Two of these stand side by side and hold the foot of the cylinder that rolls a lift's turret level. Heights are from the slew table's top, widths from the centre line.

1. They stand on a spine of two upright webs, 15 thick, with inner faces 55 each side and tops at 176.
2. Cylinder pin: 30 diameter, at 150 to the left and 288 up. Its locking screw, M8, is 40 below it.
3. The cylinder runs to the right and tips 6 degrees up and down. Its 92 mm barrel starts 75 from the pin and is wider than the gap between the two parts.
4. Force: 105 kN along the cylinder, shared by the two.
5. A frame rolls 10 degrees each way about an axis 126 up. Its side tubes have inner faces at 210 and stand from 76 to 176.
6. Outdoors; 80 a year.

The pin stands well outside the spine and 112 mm above it, so the part has to lean out and still hold 53 kN. A 15 mm plate of S355 does this when the force lies in its plane. It is laser-cut and welded in, and the pin hole is then reamed in line with its partner's.

Two slots let it drop over the webs from above. Each is 17 wide, from 54.5 to 71.5 off the centre line: rolled plate can be up to 1 mm thicker than the webs' 15, and with slots of just 15 the part might not go on. At a web of 15 this leaves gaps of 0.5 inside and 1.5 outside, which the welds bridge. The part is welded to both webs, and the tongue between them ties the webs together as a bulkhead.

Since the barrel is wider than the gap, the plate must pass behind and under it. That gives the throat, with 30 mm radii. The neck beside it is about 108 wide, and 53 kN bends it to some 105 MPa. The worst section lies lower and slants at 45 degrees from the throat's corner down to the outer edge. It is about 110 wide, with its middle 97 below the pin: bending gives 53,000 × 97 / (15 × 110² / 6) = 170 MPa and the pull across it 23, together 193 MPa against a yield of 355. Bearing at the pin is 53,000 / (30 × 15) = 118 MPa. The outer edge keeps about 15 mm from the rounded corner of the frame's tube at full roll.

CAD program (CadQuery, mm):

```python
"""Roll mast."""

from math import acos, atan2, cos, hypot, sin
import cadquery as cq

SIDES = (-1, 1)
FLAG_ARM = 40
TABLE_Z, SPINE_Y, SPINE_T, SPINE_Z = (402, 422), 55, 15, (478, 578)
ROLL_RAM_FOOT = (-150, 690)
ROLL_RAM_NECK = 75
ROLL_EAR_T = 15
SLOT_PLAY = (0.5, 1.5)  # inside and outside a web, whose rolled plate can be up to 1 thicker


def tangent_point(point, centre, r, side):
    """Where a line from a point touches the circle round this centre; side 1 is counterclockwise of the point, -1 clockwise."""
    dx, dy = point[0] - centre[0], point[1] - centre[1]
    angle = atan2(dy, dx) + side * acos(r / hypot(dx, dy))
    return centre[0] + r * cos(angle), centre[1] + r * sin(angle)


def make_roll_mast():
    """Slotted over the spine's webs, so that it is their bulkhead too; the cylinder's long neck leaves it a wide throat.

    The slew table's top is at z = 402 here, not at TABLE_Z[1]: take 402 off any z for the height above it.
    """
    y, z, low, face = SPINE_Y + SPINE_T, SPINE_Z[1], TABLE_Z[1] + 24, ROLL_RAM_FOOT[0] + ROLL_RAM_NECK - 10
    foot_y, foot_z = ROLL_RAM_FOOT
    eye_r = 31

    # corners (y, z, radius), up to the eye and on from it
    front = [(-y - 25, low, 5), (y + 22, low, 5), (y + 22, z + 24, 10), (face, z + 48, 30), (face - 12, z + 100, 30)]
    back = [(-192, z + 56, 30), (-185, z + 20, 30)]

    mast = (
        cq.Workplane("YZ")
        .polyline([c[:2] for c in front] + [tangent_point(front[-1], ROLL_RAM_FOOT, eye_r, 1)])
        .threePointArc((foot_y, foot_z + eye_r), tangent_point(back[0], ROLL_RAM_FOOT, eye_r, -1))
        .lineTo(*back[0][:2])
        .lineTo(*back[1][:2])
        .close()
        .extrude(ROLL_EAR_T / 2, both=True)
    )
    for cy, cz, r in front + back:
        mast = mast.edges(cq.selectors.NearestToPointSelector((0, cy, cz))).fillet(r)

    inside, outside = SPINE_Y - SLOT_PLAY[0], y + SLOT_PLAY[1]
    slots = (
        cq.Workplane("YZ")
        .pushPoints([(s * (inside + outside) / 2, z / 2) for s in SIDES])
        .rect(outside - inside, z)
        .extrude(ROLL_EAR_T, both=True)
    )
    pin_hole = cq.Workplane("YZ").center(foot_y, foot_z).circle(30 / 2).extrude(ROLL_EAR_T, both=True)
    flag_hole = cq.Workplane("YZ").center(foot_y, foot_z - FLAG_ARM).circle(8 / 2).extrude(ROLL_EAR_T, both=True)
    return mast.cut(slots).cut(pin_hole).cut(flag_hole)


result = make_roll_mast()
```
